- Holds the motor frame of a small airboat above its hull, and lets the user correct the thrust angle by hand. One needed.
- Datum: the boat's base under the frame.
- Hull: a neck about 10 mm wide, its top 67 mm up and 24.5 mm ahead, to hook over. Two grooves, 13.7 mm apart, 61.5 mm up and 9 mm ahead, are closed from above by a crosspiece.
- Frame: upright, its centre 125 mm up. The body is 56 mm wide and 27 mm high. Four arms run at 45° to motor pods on a 60 mm square. The body reaches 8.6 mm ahead of the datum at its middle, and about 5 mm at 24 mm to either side. The arms, 27 mm out from the centre, are 5.4 mm wide and reach 6.2 mm ahead and 1.8 mm behind. The pods taper from 14.4 × 9.8 mm at 3.5 mm behind the datum to 8.8 × 8.6 mm at 10.8 mm behind.
- Load: thrust of 0.7 N forwards at the frame's centre, which must not shift the angle. A few newtons by hand must.
- The frame has to come off for repairs.
- Outdoors, wet.

The angle has to survive thrust and give way to a hand, so the wire's yield decides the size. Thrust bends each leg with 0.7 N × 63 mm / 2 = 22 N·mm. On 2 mm wire that is 28 MPa, and half-hard aluminium yields at about 100 MPa. Bending both legs for good takes about 4 N at the frame. Wire of 3 mm would take some 14 N, too much to apply to a light frame.

The mast is one length. Its middle loops over the hull's neck, so thrust presses it down there. The legs run back through the grooves and turn up behind the crosspiece.

At the frame they pass behind the lower arms and in front of the body, which wedges it. One end hooks over the upper port arm, and the other takes two turns round the upper starboard pod. Both open by hand, so no fastener is needed. Cut ends left square would scratch that hand, so they are chamfered by 0.2 mm before the wire is bent.

The model, in build123d:

```python
"""Mast."""

import math
from build123d import *

MAST_D = 2  # thrust bends each leg with 28 MPa; about 4 N at the frame sets the thrust angle
WIRE_CHAMFER = 0.2  # on both cut ends, which are opened by hand
MAST_LEG = [  # from the bight over the hull's neck to the side of the frame's body; y is to either side
    (-24.5, 7.3, 67.6, 3.6), (-14.6, 6.8, 61.6, 6), (-3.7, 6.9, 61.5, 5), (-2.2, 8.2, 81.5, 30),
    (-3.2, 10.8, 93.4, 10), (3.6, 20.5, 105.4, 5), (-6.1, 24.4, 121.3, 15)]
MAST_PORT_END = [(-8.8, -21.8, 134.9, 20), (-6.1, -14.9, 150.1, 4), (2.7, -13.3, 149.8, 4), (2.8, -19.7, 143.7, 0)]  # hooked over the arm
MAST_STARBOARD_END = [  # two turns round the upper starboard pod
    (-5.3, 23.2, 132.8, 5), (4.4, 29, 143.5, 5), (4.8, 40.4, 156, 6), (5.4, 31.2, 165.4, 6), (6.2, 20.9, 154.4, 5.6),
    (6.8, 28.8, 146.5, 5.6), (7.3, 39.1, 155.4, 5.6), (8.3, 30.5, 164.2, 5.6), (8.6, 21.9, 153.9, 5.6), (9.3, 26.9, 149.3, 0)]


def cos(degrees):
    return math.cos(math.radians(degrees))


def tan(degrees):
    return math.tan(math.radians(degrees))


def bends(corners):
    """For each corner (x, y, z, radius) of a run of wire: where its bend starts, its middle, where it ends, its angle and radius."""
    points, out = [Vector(c[:3]) for c in corners], []
    for before, here, after, corner in zip(points, points[1:], points[2:], corners[1:]):
        inward, outward = (here - before).normalized(), (after - here).normalized()
        angle, radius = inward.get_angle(outward), corner[3]
        reach = radius * tan(angle / 2)
        middle = here + (outward - inward).normalized() * radius * (1 / cos(angle / 2) - 1)
        out.append((here - inward * reach, middle, here + outward * reach, angle, radius))
    return out


def run(corners):
    """Straights and arcs through the corners."""
    edges, last = [], Vector(corners[0][:3])
    for start, middle, end, _, _ in bends(corners):
        if (start - last).length > 1e-4:
            edges.append(Edge.make_line(last, start))
        edges.append(Edge.make_three_point_arc(start, middle, end))
        last = end
    if (Vector(corners[-1][:3]) - last).length > 1e-4:
        edges.append(Edge.make_line(last, corners[-1][:3]))
    return Wire(edges)


def mast_corners():
    port = [(x, -y, z, r) for x, y, z, r in MAST_LEG] + MAST_PORT_END
    return port[::-1] + MAST_LEG + MAST_STARBOARD_END


corners = mast_corners()
diameter = MAST_D

path = run(corners)
with BuildPart() as wire:
    with BuildSketch(Plane(path @ 0, z_dir=path % 0)):
        Circle(diameter / 2)
    sweep(path=path)
    chamfer(wire.faces().filter_by(GeomType.PLANE).edges(), WIRE_CHAMFER)

result = wire.part
```
